A flat-face male hydraulic coupler on a loader needs its shut-off valve. Uncoupled, it closes the nose flush and holds 350 bar, which is 201 mm² × 35 = 7.0 kN. When a hose is joined, a fixed stem in the hose's coupler pushes it 17.5 mm inward, and 100 l/min must pass round it.

Depths are from the nose's face. The nose has a 16 mm bore with a seal in it, then a 45 degree seat from 16 mm at 7.5 deep to 18.5 mm at 8.75. The bore stays 18.5 mm to 14 deep and widens to 22 mm at 20.8.

Behind stands a fixed guide pin, 6.8 mm across, with its tip 21.5 deep; it must stop the valve. The pin rises from a disc at 48 deep. A 3 mm hole runs through pin and disc and lets displaced oil out. On that disc sits a spring, 13.2 mm outside and 10.6 inside, 58 mm free, 1.57 N/mm, 16.9 mm solid. It must overcome an estimated 15 N of seal drag.

Mineral oil, -25 to +100 °C. Make 4,000 a year.

The valve has to seal flush, bear 7.0 kN on its seat and run straight over a long stroke. It is a plain round piece, so it is turned from C45 bar and then blackened.

- **Head:** 15.92 mm across, it slides in the 16 mm bore with 0.04 mm a side.
- **Seat:** a matching 45 degree cone widens to 17.5 mm. The load bears on π/4 × (17.5² - 16²) = 39.5 mm², or 178 MPa.
- **Cup:** a 7 mm hole from behind takes the guide pin, which enters 5.5 mm even when the valve is shut. The hole's floor is 4 mm behind the face, so it meets the pin after exactly 17.5 mm.
- **Spring seat:** at 9.5 mm deep it leaves the spring 38.5 mm long, for 19.5 × 1.57 = 31 N shut. Open, the spring is 21 mm long and clear of solid. The 10 mm cup centres it.

Open, about 120 mm² remains round the head, which gives 14 m/s at 100 l/min.

The part in CadQuery (millimetres):

```python
"""Male valve. The nose's face is at z = 50, and depth from it runs toward -z."""

import cadquery as cq

PLAY = 0.08
BREAK = 0.3
MALE_FACE = 50
VALVE_D = 16
VALVE_SEAT = 42.5
CUP_D = 10
CUP_FLOOR = 46
CUP_BACK = 23
PIN_D = 7


def valve_head(bore, face, seat):
    """Outline of a flat valve from its face to behind the cone that stops it."""
    r = (bore - PLAY) / 2
    stop_r = (bore + 1.5) / 2
    return [
        (0, face),
        (r - 0.2, face),
        (r, face - 0.2),
        (r, seat + PLAY / 2),
        (stop_r, seat - 0.75),
        (stop_r, seat - 2),
    ]


result = (
    cq.Workplane("XZ")
    .polyline(
        valve_head(VALVE_D, MALE_FACE, VALVE_SEAT)
        + [
            (CUP_D / 2, VALVE_SEAT - 2),
            (CUP_D / 2, CUP_BACK + BREAK),
            (CUP_D / 2 - BREAK, CUP_BACK),
            (PIN_D / 2, CUP_BACK),
            (PIN_D / 2, CUP_FLOOR),
            (0, CUP_FLOOR),
        ]
    )
    .close()
    .revolve(360, (0, 0), (0, 1))
)
```
